- Upright spindle of a six-flask turntable that steps 60° at a time; 120 a year.
- Datum: underside of the lower bearing, z = 0, up positive.
- Bearings: two 6005 (25 × 47 × 12 mm), at z 0–12 and 120–132.
- Hubs with 25 mm bores: the drive wheel's at z −37 to 0, the table's at 299 to 336. Each has a keyway for an 8 × 7 × 25 mm key, centred at z −19 and 318. The two keyways are in line, so that the flasks stop at their stations.
- A slinger and a spacer tube fill z 132 to 299.
- Hubs and bearing rings must be clamped endwise, yet come apart for new bearings.
- Torque to reckon with: 100 N m, if the table jams as a step begins. The motor's clutch slips at 8 N m on the crank, but the slotted drive wheel multiplies that by 12 there. A knocked flask pushes sideways with 50 N at z = 376; it may move 0.2 mm there.
- Room below ends at z = −60.
- Acid fume and splashes.

Stiffness matters more than strength. The push acts 250 mm above the upper bearing, and a 25 mm shaft gives way by about 0.1 mm there. Its bending stress at that bearing is only 8 MPa, and a jam adds 33 MPa of shear. Each key then carries 100 N m / 12.5 mm = 8000 N. On the 3 × 17 mm of its straight side in the hub that is 157 MPa, and 316 yields at about 205 MPa, so it holds.

I turn it from 316 bar between chuck and centre.

- A 30 mm shoulder between the bearings locates both inner rings.
- The bearing seats are 25.01 mm for a light press. The hub seats are 24.97 mm, so hubs slide on by hand.
- Both ends are threaded M20 × 1.5. One nut clamps the lower hub and ring, the other clamps the table hub, spacer, slinger and upper ring.
- The seats stop 1 mm short of the hubs' outer faces, so the nuts bear on the hubs.

Two keyways, 4 mm deep, are milled last. The shaft is 399 mm long and ends at z = −50.

CAD program (build123d, mm):

```python
"""Carousel shaft."""

from build123d import *

DECK_Z = 400
BEARING_D = 25
BEARING_W = 12
BEARING_SPAN = 120
COLUMN_Z = DECK_Z - 6
COLUMN_H = BEARING_SPAN + BEARING_W
HUB_H = 32
SPIGOT_H = 5
KEY_W = 8
KEY_L = 25
KEY_SINK = 4
TABLE_Z = 725
KEY_Z = (COLUMN_Z - 19, TABLE_Z - 13)
ADD, CUT = Mode.ADD, Mode.SUBTRACT


def outline(points):
    """A closed sketch through (u, v) or (u, v, corner radius)."""
    with BuildSketch(mode=Mode.PRIVATE) as sketch:
        Polygon(*[p[:2] for p in points], align=None)
        for u, v, radius in (p for p in points if len(p) > 2 and p[2]):
            fillet(sketch.vertices().sort_by_distance((u, v, 0))[0], radius)
    return sketch.sketch


def pad(sketch, start, end, axis="z", mode=ADD, at=Location()):
    plane, way = {"x": (Plane.YZ, Vector(1, 0, 0)), "y": (Plane.XZ, Vector(0, 1, 0)), "z": (Plane.XY, Vector(0, 0, 1))}[axis]
    extrude(at * Pos(way * start) * plane.location * sketch, amount=end - start, dir=(at * Pos(way)).position - at.position, mode=mode)


def slot(length, width, angle=0):
    with BuildSketch(mode=Mode.PRIVATE) as sketch:
        SlotOverall(length, width, rotation=angle)
    return sketch.sketch


def turned(points, mode=ADD, at=Location()):
    """Revolves (diameter, z) or (diameter, z, corner radius) about z."""
    revolve(at * Plane.XZ.location * outline([(p[0] / 2, *p[1:]) for p in points]), Axis.Z.located(at), mode=mode)


with BuildPart() as p:  # M20 x 1.5 at both ends; bearing seats k6, hub seats 0.03 under
    low, high, fit, seat = 1 - HUB_H - SPIGOT_H, TABLE_Z + SPIGOT_H - 1 - COLUMN_Z, BEARING_D - 0.03, BEARING_D + 0.01
    turned([(0, low - 14), (17, low - 14), (20, low - 12.5), (20, low - 3), (17.6, low - 3), (17.6, low), (fit - 1, low), (fit, low + 0.5), (fit, -1), (seat, 0),
            (seat, BEARING_W), (30, BEARING_W), (30, BEARING_SPAN), (seat, BEARING_SPAN), (seat, COLUMN_H), (fit, COLUMN_H + 1), (fit, high - 0.5), (fit - 1, high),
            (17.6, high), (17.6, high + 3), (20, high + 3), (20, high + 12.5), (17, high + 14), (0, high + 14)])
    for z in KEY_Z:
        pad(slot(KEY_L, KEY_W, 90), BEARING_D / 2 - KEY_SINK, BEARING_D, "x", CUT, Pos(0, 0, z - COLUMN_Z))

result = p.part
```
